- The end of a breaker's hollow moving pin, where the arc stands when the contacts part: up to 20 kA for about 15 ms.
- The pin is chromium copper, 18 mm outside with a 10 mm bore. It ends in a spigot 14 mm across and 4 mm long, on which this part sits.
- The pin slides 112 mm along its axis. Its end enters and leaves rings of sprung contact fingers that bear on 18 mm and close inward when it has gone.
- Hot gas blows out through the pin's bore, which must stay open.
- With the breaker open, the end stands at high voltage just inside a rounded shield with a 20 mm bore. A sharp outer edge there would start a flashover.
- SF6, sealed for 30 years; the part can't be replaced.
- 3,600 a year.

An arc of 20 kA melts plain copper away, and this end can't be renewed. Tungsten-copper resists it: the tungsten stands the heat and the copper between its grains carries the current. Only the last 8 mm of the pin are made of it.

The outside is 18 mm and the bore 10 mm, both flush with the pin, so the fingers slide across the joint without a step and the gas has a clear way.

A recess of 14.2 mm, 4 mm deep, fits over the pin's spigot. It centres the ring and leaves 0.1 mm all round for braze when cold. At a brazing heat of 700 °C the copper spigot grows by 0.17 mm across and the recess by only 0.09 mm, which leaves 0.06 mm all round for the braze to run in. A recess of 14.06 mm would leave 0.03 mm when cold, but close on the spigot at that heat. In front of the spigot stand 4 mm of solid ring for the arc to burn on.

The front outer edge has a radius of 2.5 mm. It spreads the closed-in fingers as the pin enters, and keeps the field low when the end stands open in its shield. The bore's front edge faces the same gap and, if sharp, could start a flashover too, so it has a radius of 1 mm.

Tungsten-copper is made from powder. Every step of this ring lies along one axis, so a die presses it close to shape before sintering. Sintered sizes scatter by about 0.5%, which is 0.07 mm on the recess and 0.09 mm on the outside, so the ring is pressed with 0.3 mm to spare on recess, outside and bore. The recess is turned to size before brazing; the outside and the bore are turned flush with the pin after it. Both front radii are turned in the same cut, as pressed ones would be left with an edge where the turning meets them. The program draws the ring as it is after turning, without the 0.3 mm to spare.

CAD program (CadQuery, mm):

```python
"""Arc tip, as turned. It is pressed with 0.3 to spare on recess, outside and bore."""

import cadquery as cq

PIN_D = 18
ARC_TIP = (4, 8)
RECESS_D = 14.2  # leaves 0.06 all round for braze when the 14 mm copper spigot is at 700 °C

seat, top = ARC_TIP
tip = (
    cq.Workplane("XZ")
    .moveTo(5, seat)
    .lineTo(5, 1)
    .tangentArcPoint((5 + 1, 0), relative=False)  # the bore's edge faces the high-voltage gap too
    .lineTo(PIN_D / 2 - 2.5, 0)
    .tangentArcPoint((PIN_D / 2, 2.5), relative=False)
    .lineTo(PIN_D / 2, top)
    .lineTo(RECESS_D / 2, top)
    .lineTo(RECESS_D / 2, seat)
    .close()
    .revolve(360, (0, 0, 0), (0, 1, 0))
)

result = tip
```
